In each rotor drive of a toy quadcopter, a motor lies at right angles to the rotor's shaft, and this gear must slow it by about 4.9 to 1. The pinion has 11 teeth of module 0.25 and 20° pressure angle, shifted outward by 0.35 of the module and thinned by 0.04 mm, is 3.35 mm across its tips, and fills 5.7 to 8.4 mm from the rotor's axis; its motor shaft runs on to 5.0 mm. Heights count from the pinion's axis, which crosses the rotor's. The 1.5 mm steel rotor shaft is knurled from 4.35 to 1.15 below. A fixed bearing tower, 6.6 mm across, comes down round it to 1.15 below, where a bush takes the upward thrust. The housing's wall is 7.85 mm from the axis. Torque peaks at 5.2 mN m, speed at 11,400 rpm, and the shaft has 0.1 mm of end play. Make 800,000 a year.

With 11 teeth on the pinion, 54 on the wheel give 4.91 to 1. The outer radius is then 7.6 mm, which leaves 0.25 mm to the housing.

I put the teeth above the pinion, facing down. Tooth force then pushes the gear up against the bush, the same way as the rotor's lift, and end play can only deepen the mesh. Backlash of 0.12 mm leaves room for nearly all of that: a drop of 0.1 mm takes 2 x 0.1 x tan 27° = 0.10 mm in the middle of the teeth, but 2 x 0.1 x tan 33° = 0.13 mm at their outer ends. There the gear comes to rest on the pinion after 0.09 mm. Only the rotor's weight holds it down, and the first tooth force lifts it clear.

The tower is in the way of a flat wheel, so the gear is a dish: 3.55 mm inner radius round the tower's 3.3, under a brim 0.9 mm thick. Only the hub's top touches the bush; it stands 0.3 mm above the dish's floor.

Acetal runs well on a plastic or metal pinion with a trace of grease. The peak tooth force is 5.2 / 7.1 = 0.73 N. The bore is 0.08 mm under the knurl's crests, for a press fit. All teeth face one way, so the mould needs no side cores.

The part in CadQuery (millimetres):

```python
"""Crown gear. z is the rotor's axis, upward; the pinion's axis lies at z = MOTOR_Z, 5.85 mm above the origin."""

import math
import cadquery as cq

DRAFT = 1.0
PLAY = 0.1
LEAD_IN = 0.3
MOTOR_Z = 5.85
MODULE, PINION_TEETH, CROWN_TEETH, PRESSURE, SHIFT, BACKLASH = 0.25, 11, 54, 20, 0.35, 0.04
RATIO = CROWN_TEETH / PINION_TEETH
KNURL_BITE = 0.08
CROWN_IN, CROWN_OUT, CROWN_WEB, CROWN_HUB, CROWN_LOW, DISH_R, CROWN_BACKLASH = 6.6, 7.6, 0.9, 3.4, 1.5, 3.55, 0.12
SHAFT_D = 1.5
BUSH_Z = (4.7, 9.7)
CROWN_TOP = BUSH_Z[0]


def lean(height, draft=DRAFT):
    return abs(height) * math.tan(math.radians(draft))


PITCH_R = MODULE * PINION_TEETH / 2
BASE_R = PITCH_R * math.cos(math.radians(PRESSURE))
CROWN_ROOT = MOTOR_Z + PITCH_R + (SHIFT + 1.45) * MODULE
CROWN_TIP = MOTOR_Z + PITCH_R + (SHIFT - 0.85) * MODULE
DISH_FLOOR = CROWN_TOP - 3 * PLAY


def half_tooth(r):
    """Half the angle, in radians, that a pinion tooth fills at radius r."""
    involute = lambda a: math.tan(a) - a
    thick = MODULE * (math.pi / 2 + 2 * SHIFT * math.tan(math.radians(PRESSURE))) - BACKLASH
    return thick / (2 * PITCH_R) + involute(math.radians(PRESSURE)) - involute(math.acos(min(BASE_R / r, 1)))


def crown_section(r):
    """A crown tooth at radius r: the rack that rolls with the pinion there."""
    rolling = r / RATIO
    flank = math.tan(math.acos(BASE_R / rolling))
    half = rolling * (math.pi / PINION_TEETH - half_tooth(rolling)) - CROWN_BACKLASH / 2
    wide = lambda z: half + (z - MOTOR_Z - rolling) * flank
    root = CROWN_ROOT + 0.02
    return cq.Wire.makePolygon(
        [
            cq.Vector(r, -wide(root), root),
            cq.Vector(r, wide(root), root),
            cq.Vector(r, wide(CROWN_TIP), CROWN_TIP),
            cq.Vector(r, -wide(CROWN_TIP), CROWN_TIP),
        ],
        close=True,
    )


def make_crown_gear():
    """Dished round the bearing tower, with its teeth under the brim."""
    brim, under, bore = CROWN_ROOT + CROWN_WEB, DISH_FLOOR - CROWN_WEB, (SHAFT_D - KNURL_BITE) / 2
    flare = lean(brim - DISH_FLOOR)
    chamfer = 0.2
    tooth = cq.Solid.makeLoft([crown_section(CROWN_IN), crown_section(CROWN_OUT - 0.05)], True)
    teeth = (
        cq.Workplane("XY")
        .polarArray(0, 0, 360, CROWN_TEETH)
        .eachpoint(lambda loc: tooth.moved(loc))
    )
    gear = (
        cq.Workplane("XZ")
        .polyline(
            [
                (bore, CROWN_LOW + chamfer),
                (bore + chamfer, CROWN_LOW),
                (CROWN_HUB / 2, CROWN_LOW),
                (CROWN_HUB / 2, under),
                (DISH_R + CROWN_WEB - 0.4, under),
                (DISH_R + CROWN_WEB, under + 0.4),
                (DISH_R + CROWN_WEB + flare, CROWN_ROOT),
                (CROWN_OUT, CROWN_ROOT),
                (CROWN_OUT, brim),
                (DISH_R + flare + LEAD_IN, brim),
                (DISH_R + flare, brim - LEAD_IN),
                (DISH_R, DISH_FLOOR),
                (CROWN_HUB / 2, DISH_FLOOR),
                (CROWN_HUB / 2, CROWN_TOP),
                (bore, CROWN_TOP),
            ]
        )
        .close()
        .revolve(360, (0, 0, 0), (0, 1, 0))
    )
    return gear.union(teeth)


result = make_crown_gear()
```
